A camera platform hangs between the two ears of a lifting arm, on one pivot at each side. A motor lies across the pivots' line inside the platform, so nothing may reach deeper than 20 mm from the side face, drilled holes included. Each ear holds a 10 mm bore polymer bush, whose outer end stands 10.1 mm from that face, and the ear must come off again with hand tools. A knock on the camera loads each pivot with 600 N, about 5.5 mm outside the face. The platform is aluminium, the surroundings are sewage, and 200 pivots are needed a year.

A through pin is ruled out, so each pivot is a screwed stub. Its M6 thread must not take the bending: 600 N × 5.5 mm = 3.3 N m would put about 345 MPa into the 4.6 mm neck behind the thread, more than 303 stainless stands. The 9.98 mm body therefore runs on 8 mm into a 10 mm seat in the platform, where the same moment gives 34 MPa. The thread behind it only holds the stub in.

The stub reaches 16 mm in, which leaves 4 mm for the tap's and drill's run-out.

Outside, a 7 mm groove for a standard clip begins at 10.2 mm, 0.1 clear of the bush. A 1.5 mm screwdriver slot in the end turns the stub home. The ear swings on the stub and could unscrew it, so the thread goes in with medium thread locker, which a screwdriver can still break loose.

It is turned from bar in one piece and slotted.

CAD program (build123d, mm):

```python
"""Platform pin."""

from functools import cache
from build123d import *

CLIPS = {6: (12, 0.7), 7: (14, 0.9)}  # DIN 6799, by groove: outside, thickness
SLIP = 0.02
TOWER_X = 35
ARM_X = 45
PIN_PILOT, PIN_THREAD = 8, 8  # how far the arm's two upper pins reach into the platform
X, Y, Z = Vector(1, 0, 0), Vector(0, 1, 0), Vector(0, 0, 1)
CUT = Mode.SUBTRACT


def across(axis, level=0):
    """The sketch plane square to an axis at that level, whose own axes are the other two in order."""
    return {"x": Plane.YZ.offset(level), "y": Plane.XZ.offset(-level), "z": Plane.XY.offset(level)}[axis]


def prism(sketch, axis, start, end, mode=Mode.ADD):
    way = {"x": X, "y": Y, "z": Z}[axis]
    extrude(across(axis, start) * sketch, amount=abs(end - start), dir=way * (1 if end > start else -1), mode=mode)


def span(size):
    return sorted(size) if isinstance(size, tuple) else [-size, size]


def oblong(u, v, corner=0):
    """A rectangle; a size is (from, to) or half a width."""
    (a, b), (c, d) = span(u), span(v)
    with BuildSketch() as s, Locations(((a + b) / 2, (c + d) / 2)):
        RectangleRounded(b - a, d - c, corner) if corner else Rectangle(b - a, d - c)
    return s.sketch


def figure(*points):
    with BuildSketch() as s:
        Polygon(*points, align=None)
    return s.sketch if s.face().normal_at().Z > 0 else figure(*points[::-1])


def block(x, y, z, corner=0, along="z", mode=Mode.ADD):
    sizes = dict(x=x, y=y, z=z)
    start, end = span(sizes.pop(along))
    prism(oblong(*sizes.values(), corner), along, start, end, mode)


def spun(*points):
    """The solid that a half section (radius, z) gives about Z."""
    with BuildPart() as p:
        revolve(Plane.XZ * figure(*points), Axis.Z)
    return p.part


def turned(start, outside, inside=(), edge=0.5, mode=Mode.ADD):
    """A stepped round about Z; each step is (diameter, z at its end). Open edges get a lead-in chamfer."""
    def stair(steps):
        ends = [start] + [z for _, z in steps]
        return [(d / 2, z) for (d, _), *both in zip(steps, ends, ends[1:]) for z in both]

    points = stair(outside) + stair(inside or [(0, outside[-1][1])])[::-1]
    points = [Vector(*p) for p in points]
    near = lambda k: points[k % len(points)]
    convex = lambda k: (near(k) - near(k - 1)).cross(near(k + 1) - near(k)).Z > 0
    section = []
    for k, corner in enumerate(points):
        legs = [near(k + way) - corner for way in (-1, 1)]
        at_groove = any(not convex(k + way) and not convex(k + 2 * way) for way in (-1, 1))
        if edge and corner.X and convex(k) and not at_groove and min(leg.length for leg in legs) > 2 * edge:
            section += [corner + leg.normalized() * edge for leg in legs]
        else:
            section.append(corner)
    add(spun(*[(p.X, p.Y) for p in section]), mode=mode)


def clip_groove(d, size, z, way):
    """Steps for a DIN 6799 groove that begins at z and lies toward way."""
    low, high = sorted((z, z + way * (CLIPS[size][1] + 0.1)))
    return [(d, low), (size, high)]


ARM_CLIP = ARM_X + 0.2


@cache
def make_platform_pin():
    """One of two stubs, for the roll motor lies between them."""
    clip = ARM_CLIP - TOWER_X
    with BuildPart() as p:
        turned(-PIN_PILOT - PIN_THREAD, [(6, -PIN_PILOT - 2), (4.6, -PIN_PILOT), *clip_groove(10 - SLIP, 7, clip, 1), (10 - SLIP, clip + 3)], edge=0.4)
        block(6, 0.75, (clip + 2, clip + 4), mode=CUT)
    return p.part


result = make_platform_pin()
```
